An AGV's drive wheel needs a running surface 135 mm in diameter and 40 mm wide that grips smooth indoor floors without marking them. It belongs on an aluminium hub whose rim is 120 mm in diameter and 34 mm wide; on both sides the hub steps down by 3 mm between the rim and a 104 mm circle, and twelve 5 mm holes run through the rim on a 111 mm circle. The surface carries 700 N and passes on 444 N of pull, in both directions, at 100 rpm. Yearly need: 2,000.

Grip, wear and quiet running point to polyurethane; TPU can be moulded straight on to the primed hub, so there is no separate tyre to fit or creep.

The wall over the rim is 7.5 mm thick. On each side a 3 mm skirt fills the hub's step down to 104 mm, flush with the hub's faces. The two skirts join through the twelve holes, so the tread stays on even if the bond fails somewhere. The bond itself has an easy task: 444 N over roughly 12,000 mm² of rim is 0.04 MPa.

The running face is crowned, 0.3 mm lower in radius at the edges than in the middle. Under 700 N, TPU of the usual hardness for treads yields by roughly 0.3 to 0.4 mm, so the edges do bear, but they are pressed less than the middle until the wheel tilts by almost a degree. The edges are rounded by 2.5 mm, so they don't tear on floor joints. The crown is turned after moulding, which removes gate and flash and makes it run true to the hub.

CAD program (FreeCAD, mm):

```python
"""Tread."""

import math
import FreeCAD as App
import Part
from FreeCAD import Vector

LEAD = 0.5
WHEEL_D = 135
WHEEL_W = 40
TREAD_EDGE, TREAD_CROWN = 2.5, 0.3
HUB_D, HUB_FACE_D, SKIRT = 120, 104, 3  # the tread wraps the rim of the hub
ANCHORS, ANCHOR_D, ANCHOR_PCD = 12, 5, 111  # holes through the rim, in which the tread joins its two skirts
DISH_D, DISH = 94, 2  # alike on both faces, so that the wheel fits either way round
WHEEL_BORE = 20


def polar(r, angle):
    return r * math.cos(math.radians(angle)), r * math.sin(math.radians(angle))


ANCHOR_HOLES = [polar(ANCHOR_PCD / 2, 360 * k / ANCHORS) for k in range(ANCHORS)]


def half_section(points):
    """The half section through (radius, z), to be revolved about z."""
    corners = [Vector(r, 0, z) for r, z in points]
    return Part.Face(Part.makePolygon(corners + corners[:1]))


def at_height(z, centres):
    return [Vector(x, y, z) for x, y in centres]


def hub_outline():
    """(radius, z) from the bore's inner end, over the rim, to its outer end."""
    b, dish, face, rim = WHEEL_BORE / 2, DISH_D / 2, HUB_FACE_D / 2, HUB_D / 2
    half = [(b, DISH + LEAD), (b + LEAD, DISH), (dish - DISH, DISH), (dish, 0), (face, 0), (face, SKIRT), (rim - 1, SKIRT), (rim, SKIRT + 1)]
    return half + [(r, WHEEL_W - z) for r, z in reversed(half)]


def tyre(stock=0):
    """The wheel's whole outer form, with stock on its crown."""
    r = WHEEL_D / 2
    section = half_section([(0, 0), (r - TREAD_CROWN, 0), (r + stock, WHEEL_W / 2), (r - TREAD_CROWN, WHEEL_W), (0, WHEEL_W)])
    form = section.revolve(Vector(0, 0, 0), Vector(0, 0, 1), 360)
    rims = [e for e in form.Edges
            if isinstance(e.Curve, Part.Circle) and abs(e.CenterOfMass.z - WHEEL_W / 2) > WHEEL_W / 2 - 0.01]
    return form.makeFillet(TREAD_EDGE, rims)


hub = half_section([(0, 0), *hub_outline()[4:12], (0, WHEEL_W)]).revolve(Vector(0, 0, 0), Vector(0, 0, 1), 360)
anchors = [Part.makeCylinder(ANCHOR_D / 2, WHEEL_W - SKIRT, p) for p in at_height(SKIRT / 2, ANCHOR_HOLES)]
tread = tyre().cut(hub).multiFuse(anchors).removeSplitter()

result = tread
Part.show(result)
```
